A drone carries 30 L, or 30 kg, of fertiliser in this container, which drops in from above and lifts out for washing. Datum: the body's four rests, z = 0, at the bay's centre. The bay is 254 mm wide, its corners cut off by 57 x 37 mm, and clear from y = −92 to 92. Ahead of it a cover rises at 57° to z = 135; behind it a battery stands at y = 99. From each side a bolt 22 mm wide and 11 mm high slides in to x = ±110, underside at z = −30. At z = −404 a V-band clamps the outlet to a spreader's flange, 130 mm across on a 124 mm neck. A cable holder and a controller 20 mm thick mount on the front at x = ±33, z = −139 and −207. A snap-on lid closes the top, by z = 335; a 3 mm cord, knotted through the neck's wall at x = −144, y = −71, z = 302, keeps it with the container. 3,000 a year.

The bay is too small for 30 L, so most of the volume sits above it: a bin up to 400 mm wide over a bevelled chute of 236 x 172 mm. Together they hold about 35 L below the neck. The bin's flat shoulders carry the load on the rests, at the price of about 0.2 kg of granules that stay behind.

HDPE shrugs off fertiliser, and blow moulding makes the whole hollow shape in one piece, 3 mm thick. Both ends come closed and are trimmed open.

- The bin's front underside slopes at 58° to clear the cover.
- Grooves 12 mm deep in the chute's sides take the bolts, with 0.5 mm of play under them.
- A 17 mm recess in front lets the controller pass the bay's wall with 2 mm to spare.
- The mouth, 288 x 202 mm outside, has a 3 mm bead for the lid's catches.
- The spout flares to 130 mm for the V-band.

CAD program (CadQuery, mm):

```python
"""Hopper. Heights are the aircraft's: the rests, the brief's z = 0, lie at z = 642 here, and the beams' top, on which the bolts slide, at 612."""

import math
import cadquery as cq

Z = cq.Vector(0, 0, 1)
SIDES = (1, -1)
M3_CLEAR = 3.4
BEAM_Z = 587
BEAM_H = 50
BEAM_TOP = BEAM_Z + BEAM_H / 2
REST_TOP = 642
HOPPER_WALL, HOPPER_EDGE, HOPPER_HOLLOW, HOPPER_TOP, HOPPER_BACK = 3, 9, 4, 973, 89
SHOULDER, BROW, HIP = (186, -130, 880), (0, -163, 882), (200, -86, 724)
NECK_Y, NECK_W, NECK_L, NECK_R, NECK_Z, RIM_STEP, RIM_Z, RIM_TOP, RIM_SLOPE = -21, 288, 202, 32, 925, 3, 962, 968, 25
COLUMN = [(78, -86), (118, -60), (118, 60), (78, 86)]
SPOUT_R, SPOUT_Z, SPOUT_FLARE, FUNNEL_Z = 62, 238, 3, 256
RECESS_Y = -69
CONTROL_Z = 435
HOLDER_Z = 503
CONTROL_SCREW_X = 33
RIVET_NUT_D = 5
GROOVE_X, GROOVE_H = 106, 18  # two slide bolts on the beams lock it in
LATCH_PLAY = 0.5
CATCH_XS = (-62, 62)
TETHER_Y = (-71, 29)
TETHER_Z = 944


def tan(degrees):
    return math.tan(math.radians(degrees))


def rect(x0, x1, y0, y1):
    return [(x0, y0), (x1, y0), (x1, y1), (x0, y1)]


def both_sides(half):
    """An outline from its half on the +x side."""
    return [*half, *((-x, y) for x, y in reversed(half) if x)]


def inset(outline, by):
    """The outline moved inward, with sharp corners."""
    points = [cq.Vector(x, y, 0) for x, y in outline]
    following = points[1:] + points[:1]
    edges = [(b - a).normalized() for a, b in zip(points, following)]
    turn = math.copysign(1, sum(a.cross(b).z for a, b in zip(points, following)))
    inward = [Z.cross(e) * turn for e in edges]
    moved = [p + (m + n) * (by / (1 + m.dot(n))) for p, m, n in zip(points, inward[-1:] + inward, inward)]
    return [(p.x, p.y) for p in moved]


def slab(outline, z0, z1, draft=0, by=0, plane="XY"):
    """The outline, inset by `by`, extruded from z0 to z1 and narrowing by its draft."""
    frame = cq.Plane.named(plane)
    near, far = ([frame.toWorldCoords((x, y, z)) for x, y in inset(outline, by + abs(z - z0) * tan(draft))] for z in (z0, z1))
    walls = [(near[k - 1], near[k], far[k], far[k - 1]) for k in range(len(near))]
    faces = [cq.Face.makeFromWires(cq.Wire.makePolygon(corners, close=True)) for corners in (near, far, *walls)]
    return cq.Solid.makeSolid(cq.Shell.makeShell(faces)).fix()


def facet(corners, inside, by):
    """A point on the facet, moved inward by `by`, and its outward normal."""
    a, b, c = (cq.Vector(*corner) for corner in corners)
    normal = (b - a).cross(c - a).normalized()
    if normal.dot(a - cq.Vector(*inside)) < 0:
        normal = normal * -1
    return a - normal * by, normal


def level(z):
    return (0, 0, z), (1, 0, z), (0, 1, z)


def behind(body, point, normal):
    """The part of the body on the inner side of a plane."""
    parts = body.split(cq.Face.makePlane(basePnt=point, dir=normal)).Solids()
    return min(parts, key=lambda part: (part.Center() - point).dot(normal))


def faceted(facets, inside, by=0):
    """A symmetric body cut by flat facets, each given by three corners on the +x side, and moved inward by `by`."""
    body = cq.Solid.makeBox(900, 900, 900, cq.Vector(*inside) - cq.Vector(450, 450, 450))
    for corners in facets:
        point, normal = facet(corners, inside, by)
        body = behind(body, point, normal)
        if abs(normal.x) > 1e-6:
            body = behind(body, *facet([(-x, y, z) for x, y, z in corners], inside, by))
    return body


def eased(body, by):
    return body.fillet(HOPPER_EDGE - by * 1.27, body.Edges())


def sharp_edges(body, hollow):
    """The edges at which two faces meet in a hollow, or else in a ridge."""
    faces = [(face, face.Edges()) for face in body.Faces()]
    found = []
    for edge in body.Edges():
        middle = edge.positionAt(0.5)
        n = [face.normalAt(middle) for face, edges in faces if any(edge.isSame(e) for e in edges)]
        if len(n) == 2 and math.degrees(n[0].getAngle(n[1])) > 25 and body.isInside(middle + (n[0] - n[1]).normalized() * 0.3) == hollow:
            found.append(edge)
    return found


def neck_plan(out):
    return cq.Sketch().rect(NECK_W + 2 * out, NECK_L + 2 * out).vertices().fillet(NECK_R + out)


def neck_block(out, z0, z1, draft=0):
    """A block with round upright corners, narrowing from z0 to z1."""
    out, height = RIM_STEP + out, abs(z1 - z0)
    base = cq.Workplane(cq.Plane((0, NECK_Y, z0), (1, 0, 0), (0, 0, z1 - z0)))
    if not draft:
        return base.placeSketch(neck_plan(out)).extrude(height).val()
    end = neck_plan(out - height * tan(draft)).moved(cq.Location((0, 0, height)))
    return base.placeSketch(neck_plan(out), end).loft().val()


def hopper_neck(by):
    """The filling mouth, with the bead under which the lid catches."""
    low, high = RIM_Z + by * tan(45 - RIM_SLOPE / 2), RIM_TOP - by * tan(17.5)
    bead = [neck_block(-by, low, high), neck_block(-by, high, high + 6, 35), neck_block(-by, low, low - 3, 90 - RIM_SLOPE)]
    neck = neck_block(-RIM_STEP - by, NECK_Z - 20, HOPPER_TOP + 20 - by).fuse(*bead).Solids()[0]
    return neck.fillet(1.5 + by, sharp_edges(neck, True))


def latch_groove(by):
    floor, side = BEAM_TOP - LATCH_PLAY - by, COLUMN[1][0] - by + 0.05
    top = floor + GROOVE_H + 2 * by
    section = [(side + 5, floor - 8), (side, floor - 8), (side, floor), (GROOVE_X - by, floor),
               (GROOVE_X - by, top), (side, top), (side, top + 7 - by), (side + 5, top + 7 - by)]
    return (
        cq.Workplane("XZ", origin=(0, 100, 0))
        .polyline(section).close().extrude(200)
        .edges("|Y and <X").fillet(3 + by)
        .edges("|Y").edges(cq.selectors.BoxSelector((side - 1, -1, floor - 1), (side + 1, 1, top + 1))).fillet(5 - by)
        .val()
    )


def neck_dents(by):
    front = NECK_L / 2 - NECK_Y
    dents = [slab(rect(x - 12, x + 12, 937, 939), front - 0.5, front + 2, -35, plane="XZ") for x in CATCH_XS]
    skins = [max(dent.shell([], 2 + by).Shells(), key=lambda shell: shell.Area()) for dent in dents]
    return [cq.Solid.makeSolid(skin) for skin in skins]


def neck_lug(by):
    """The thumb presses on it while the fingers lift the lid's tab."""
    front = NECK_L / 2 - NECK_Y
    return slab(rect(-16, 16, 954, 966), front + 5 - by, front - 0.5 - by, -40, by * 0.47, "XZ")


def hopper_form(by):
    """The hopper as it leaves the mould, both ends still closed, or the room `by` inside its skin."""
    back, under, waist = (SHOULDER[0], HOPPER_BACK, SHOULDER[2]), (0, -166, 778), (158, -80, REST_TOP)
    facets = [((0, -142, NECK_Z), BROW, SHOULDER), (BROW, SHOULDER, under), (SHOULDER, (92, -148, 764), HIP), (SHOULDER, back, HIP), (SHOULDER, back, (NECK_W / 2 + 4, 0, NECK_Z)),
              (HIP, (HIP[0], 0, HIP[2]), waist), (under, waist, (0, *waist[1:])), ((1, HOPPER_BACK, 0), (0, HOPPER_BACK, 0), (1, HOPPER_BACK, 100)),
              ((0, HOPPER_BACK, 890), (1, HOPPER_BACK, 890), (0, NECK_Y + NECK_L / 2 + 4, NECK_Z)), level(REST_TOP), level(NECK_Z)]
    bin_ = eased(faceted(facets, (0, 0, 800), by), by)

    column = cq.Workplane(obj=slab(both_sides(COLUMN), 200, REST_TOP + 40, by=by)).edges("|Z").fillet(12 - by).val()
    r, foot = SPOUT_R - by, SPOUT_Z - 20 + by
    profile = [(0, foot), (r + SPOUT_FLARE, foot), (r + SPOUT_FLARE, SPOUT_Z + 2 - by / 3), (r, SPOUT_Z + 6 - by * 0.4), (r, FUNNEL_Z + by * 0.55),
               (r + 90, FUNNEL_Z + 56 + by * 0.55), (r + 90, 700), (0, 700)]
    funnel = cq.Workplane("XZ").polyline(profile).close().revolve(360, (0, 0, 0), (0, 1, 0)).val()

    panel = both_sides([(16, 322), (16, 398), (48, 398), (48, 562)])
    recess = slab(panel, -RECESS_Y - by, 95, -15, -by * 0.77, "XZ")
    recess = recess.fillet(HOPPER_EDGE + 1 - by, sharp_edges(recess, True))
    recess = recess.fillet(HOPPER_HOLLOW + by, [edge for edge in sharp_edges(recess, False) if edge.positionAt(0.5).y > -90])

    chute = column.intersect(funnel).clean().cut(recess).Solids()[0]
    chute = chute.fillet(HOPPER_EDGE - 1 - by, [edge for edge in sharp_edges(chute, False) if FUNNEL_Z < edge.positionAt(0.5).z < REST_TOP])

    body = bin_.fuse(hopper_neck(by), chute).Solids()[0]
    body = body.fillet(HOPPER_HOLLOW + by, [edge for edge in sharp_edges(body, True) if FUNNEL_Z - 1 < edge.positionAt(0.5).z < RIM_Z - 9])
    groove = latch_groove(by)
    return body.fuse(neck_lug(by)).cut(groove, groove.mirror("YZ"), *neck_dents(by)).Solids()[0]


HOPPER_SCREWS = [(s * CONTROL_SCREW_X, z) for z in (CONTROL_Z, HOLDER_Z) for s in SIDES]
TETHER_HOLE = (-NECK_W / 2, TETHER_Y[0], TETHER_Z)

tether_hole = cq.Workplane("YZ", origin=TETHER_HOLE).circle(M3_CLEAR / 2).extrude(HOPPER_WALL + 1)
screw_holes = (
    cq.Workplane("XZ", origin=(0, RECESS_Y, 0))
    .pushPoints(HOPPER_SCREWS)
    .circle((RIVET_NUT_D + 0.1) / 2)
    .extrude(-(HOPPER_WALL + 1))
)

hopper = (
    cq.Workplane(obj=hopper_form(0))
    .cut(cq.Workplane(obj=hopper_form(HOPPER_WALL)))
    .intersect(cq.Workplane("XY", origin=(0, 0, SPOUT_Z)).box(900, 900, HOPPER_TOP - SPOUT_Z, centered=(True, True, False)))
    .cut(tether_hole)
    .cut(screw_holes)
)

result = hopper
```
